We need a raised strip for the handles of an underwater scooter, so that a wet or gloved hand feels where to hold. The handle is a rounded tube, 31 mm wide and 32 mm thick, sloping 35.7° below horizontal.

Measure from the handle's axis. The strip lies in a recess whose floor is parallel to the axis and 14.7 mm from it; the handle's own surface is at 16 mm along the middle, but swells to 16.4 mm at the outer end of the two recesses that lie on top. Seen from straight above, the recess is 61.3 x 11.3 mm with round ends. Its sides run vertically, not square to the sloping floor. There are three such recesses on each scooter, and one of them has a screw under it that service must reach. Expect salt water, sun and rubbing. We build 30,000 scooters a year, so 90,000 strips.

The strip carries only hand pressure, so it can be an ABS moulding, and one tool serves all three places. The grade must be UV-stabilised, as plain ABS fades and turns brittle in the sun.

In plan it is 61 x 11 mm, which leaves 0.15 mm a side in the recess. Along the slope that is 75 mm. Its back is flat and lies 0.05 mm off the recess floor, for the adhesive; a thin bond can be peeled where the screw lies underneath.

The top is part of a 24 mm radius cylinder along the handle. It stands 0.7 mm above the handle along the middle, which is enough to feel. At the outer end of the two upper strips, where the handle swells, only 0.3 mm is left, and a glove may hide that; but 7 mm from that end the middle is 0.5 mm proud again, so the hand still finds the strip. The strip is 1.95 mm thick in the middle and 1.3 mm at its long edges, measured before they are rounded.

The upper edge has a 0.5 mm radius all round. Left sharp, it would chafe a wet hand: it would stand 0.5 mm proud along the sides, and at one end it would be a 55° wedge 0.7 mm proud.

The sides and round ends are vertical, as the recess is, but for 1° of draft. The mould therefore opens vertically with the strip lying at its slope, parted along the back, and needs no slides. Without draft the sides would drag in the mould, so they lean in toward the top, which takes at most 0.04 mm off each side.

CAD program (CadQuery, mm):

```python
"""Grip strip, as it lies on top of the left handle, which is called the arm here.
The origin is the scooter's, not the handle's axis: x runs outward, y aft, z up. The axis passes through (43.5, 70.5, 114) and falls toward +x."""

import math
import cadquery as cq

SEAM_Z = 114  # height of the arm's axis at its inner end, x = 43.5
GLUE = 0.05
BEAM = (SEAM_Z, 43.5, -75, 177)
ARM_SLOPE, ARM_Y = 35.7, 70.5
TAN, COS = math.tan(math.radians(ARM_SLOPE)), math.cos(math.radians(ARM_SLOPE))
STRIP_X, STRIP_W = (57, 118), 11
STRIP_FLOOR, STRIP_TOP, STRIP_CROWN = 14.7, 16.7, 24  # from the arm's axis; radius across
SIDE_DRAFT, EDGE_R = 1, 0.5  # degrees by which the sides lean in toward the top; radius of the upper edge


def arm_z(x):
    """Height of the arm's axis."""
    return SEAM_Z - (abs(x) - BEAM[1]) * TAN


def along_arm(points, y0, y1):
    """A prism from y0 to y1 whose corners are x and the height over the arm's axis."""
    return (
        cq.Workplane("XZ", origin=(0, y0, 0))
        .polyline([(x, arm_z(x) + h) for x, h in points])
        .close()
        .extrude(y0 - y1)
    )


def strip_zone(span, gap=0, lift=0, wide=STRIP_W):
    """All over the floor of a grip strip's recess."""
    floor = (STRIP_FLOOR + lift) / COS
    return (
        cq.Workplane("XY", origin=(sum(span) / 2, ARM_Y, 0))
        .slot2D(span[1] - span[0] + 2 * gap, wide + 2 * gap)
        .extrude(150)
        .intersect(along_arm([(50, floor), (125, floor), (125, floor + 8), (50, floor + 8)], 50, 90))
    )


axis = cq.Vector(COS, 0, -TAN * COS)
off_back = cq.Vector(TAN, 0, 1)  # square to the strip's back
back = cq.selectors.DirectionMinMaxSelector(off_back, directionMax=False)

# The strip's outline on its back, and 4 mm straight above it, where it is smaller by the draft
lines = [
    strip_zone(STRIP_X, -rise * math.tan(math.radians(SIDE_DRAFT)), GLUE + rise * COS)
    .faces(back)
    .val()
    .outerWire()
    for rise in (0, 4)
]

# The cylinder is drawn from its outer end, which keeps its seam off the strip's top
crown = cq.Solid.makeCylinder(
    STRIP_CROWN,
    180,
    cq.Vector(BEAM[1], ARM_Y, SEAM_Z + (STRIP_TOP - STRIP_CROWN) / COS) + axis * 150,
    axis * -1,
)

result = (
    cq.Workplane(obj=cq.Solid.makeLoft(lines, True))
    .intersect(cq.Workplane(obj=crown))
    .faces("%CYLINDER")  # the top is the only cylinder
    .edges()
    .fillet(EDGE_R)
)
```
